This part drives the reflectors of a lamp tower from a gearmotor, and is also the slipping member of a friction clutch.
- Driven gear: acetal, 60 teeth, module 1.5, 20°, centre distance 63 mm.
- It turns on a steel journal of 13.95 mm when the clutch slips, at 1.15 N m.
- Between the clutch's fixed face and its end washer there is 12.7 ± 0.03 mm. A lining of 28 × 14.2 × 1 ± 0.05 mm lies on the fixed face; a disc spring of 20 × 10.2 mm, set at 0.7 mm and giving 250 N, lies under the washer.
- The spring must never be pressed flat, at 0.5 mm.
- The driven teeth lie from 1 mm below the fixed face to 11 mm above it.

200 a year.

The centre distance fixes the teeth: 2 × 63 / 1.5 − 60 = 24. The root circle is then 32.25 mm, so the flat faces reach past the edge of the 28 mm lining and take the rim of the 20 mm spring. The bore's lead-in lies on the lining's side; it is 15 mm wide at the face, and leaves only the innermost 0.4 mm of the lining bare.

The width follows from the stack: 12.7 − 1 − 0.7 = 11 mm. It is held to ± 0.03 mm. With the other tolerances the spring then stands between 0.59 and 0.81 mm, and is never flat. The face meets the driven teeth over 10 mm.

C45 steel suits faces that rub under 250 N. At the slip torque the teeth carry 1.15 N m / 18 mm = 64 N, which is little for steel. The bore is reamed to 14 mm for a running fit on the journal, with a 0.5 mm lead-in at one end, and the teeth are hobbed on that bore.

CAD program (CadQuery, mm):

```python
"""Pinion; z = 0 is its face on the lining, 1 mm above the clutch's fixed face."""

import math
import cadquery as cq

EDGE = 0.5  # lead-in chamfers and broken edges
MODULE = 1.5
PINION_TEETH = 24
BACKLASH = 0.2
PINION_W = 11
PINION_BORE = 14


def polar(r, angle):
    return (r * math.cos(math.radians(angle)), r * math.sin(math.radians(angle)))


def teeth_outline(teeth, shift=0):
    """Involute teeth of 20 degrees, one centred on +x."""
    pitch, pressure = MODULE * teeth / 2, math.radians(20)
    base, tip, root = pitch * math.cos(pressure), pitch + (1 + shift) * MODULE, pitch - (1.25 - shift) * MODULE
    thickness = (math.pi * MODULE - BACKLASH) / 2 + 2 * shift * MODULE * math.tan(pressure)
    involute = lambda a: math.tan(a) - a
    half = lambda r: math.degrees(thickness / 2 / pitch + involute(pressure) - involute(math.acos(min(base / r, 1))))
    step = 360 / teeth
    outline = cq.Workplane("XY").moveTo(*polar(root, -half(root)))
    for k in range(teeth):
        mid = k * step
        outline = (
            outline
            .threePointArc(polar(pitch, mid - half(pitch)), polar(tip, mid - half(tip)))
            .threePointArc(polar(tip, mid), polar(tip, mid + half(tip)))
            .threePointArc(polar(pitch, mid + half(pitch)), polar(root, mid + half(root)))
            .threePointArc(polar(root, mid + step / 2), polar(root, mid + step - half(root)))
        )
    return outline.close()


pinion = (
    teeth_outline(PINION_TEETH)
    .extrude(PINION_W)
    .faces("<Z")
    .workplane(origin=(0, 0, 0))
    .cskHole(PINION_BORE, PINION_BORE + 2 * EDGE, 90)
)

result = pinion
```
